- Hard stop for the base axis of a robot arm. It hangs from the turning turret and meets a fixed lug.
- Datum: the turret's underside.
- Turret: 22 H7 hole, 44 mm deep, 127 mm from the axis of rotation. A 9 mm hole goes on through the 5 mm roof above.
- An M8 lifting eye bolt with 13 mm of thread comes through that roof and needs something to screw into.
- Base: the lug's top is 46 mm below the underside, and the deck round it 56 mm below. Nothing may touch the deck.
- The drive can push against the stop with 1,200 N m.
- An overrun at full speed brings about 430 J. The stop may be ruined then, but the castings should survive. 3,000 a year.

A plain round pin is cheap to replace, and bending it is a good way to absorb an overrun. I turn it from C45, which is tough enough to bend, and blacken it.

It is 98.5 mm long. Of that, 44 mm sit in the turret and 54.5 mm hang out. That leaves 1.5 mm over the deck and overlaps the lug by 8.5 mm.

The pin is held by a press fit. After turning I have it ground to 22 r6, which is 22.028 to 22.041 mm and presses by 0.007 to 0.041 mm. A pin of 22.02 mm is pressed by 0.02 mm in the smallest H7 hole, but is loose in the largest, 22.021 mm. The program draws the middle of r6, 22.035 mm.

The drive pushes with 1,200 / 0.127 = 9.4 kN, about 50 mm below the hole. That gives 450 N/mm² at the pin's skin. A round bar only folds at about 1.7 times its yield stress, near 520 N/mm² for plain C45 of this thickness, so it holds, though its skin yields a little. A full-speed overrun should bend it by some 30°, which is to be tested.

The M8 thread in its upper end is 11 mm deep. The eye bolt uses 8 mm of it and also keeps the pin from dropping out.

CAD program (CadQuery, mm):

```python
"""Stop pin of the base axis (J1), drawn on its own centreline.
Heights count from the underside of the robot's base; the turret's underside lies at z = 278."""

import cadquery as cq

PITCH = 1.25  # M8, ISO 261, coarse
PRESS = 0.035  # the middle of r6 at a diameter of 22: 0.028 to 0.041

DECK_Z = 222
TURRET_Z = 278
STOP_PIN_D = 22
STOP_PIN_Z = (DECK_Z + 1.5, TURRET_Z + 44)

# for the eye bolt
d, depth = 8, 11
r, core, floor = d / 2, (d - PITCH) / 2, -depth - 2 * PITCH
eye_bolt_hole = (
    cq.Workplane("XZ", origin=(0, 0, STOP_PIN_Z[1]))
    .polyline([(0, 0), (r, 0), (r, -depth), (core, -depth), (core, floor), (0, floor - 0.36 * core)])
    .close()
    .revolve(360, (0, 0), (0, 1))
)

result = (
    cq.Workplane("XY", origin=(0, 0, STOP_PIN_Z[0]))
    .circle((STOP_PIN_D + PRESS) / 2)
    .extrude(STOP_PIN_Z[1] - STOP_PIN_Z[0])
    .faces("<Z or >Z")
    .edges()
    .chamfer(1)
    .cut(eye_bolt_hole)
)
```
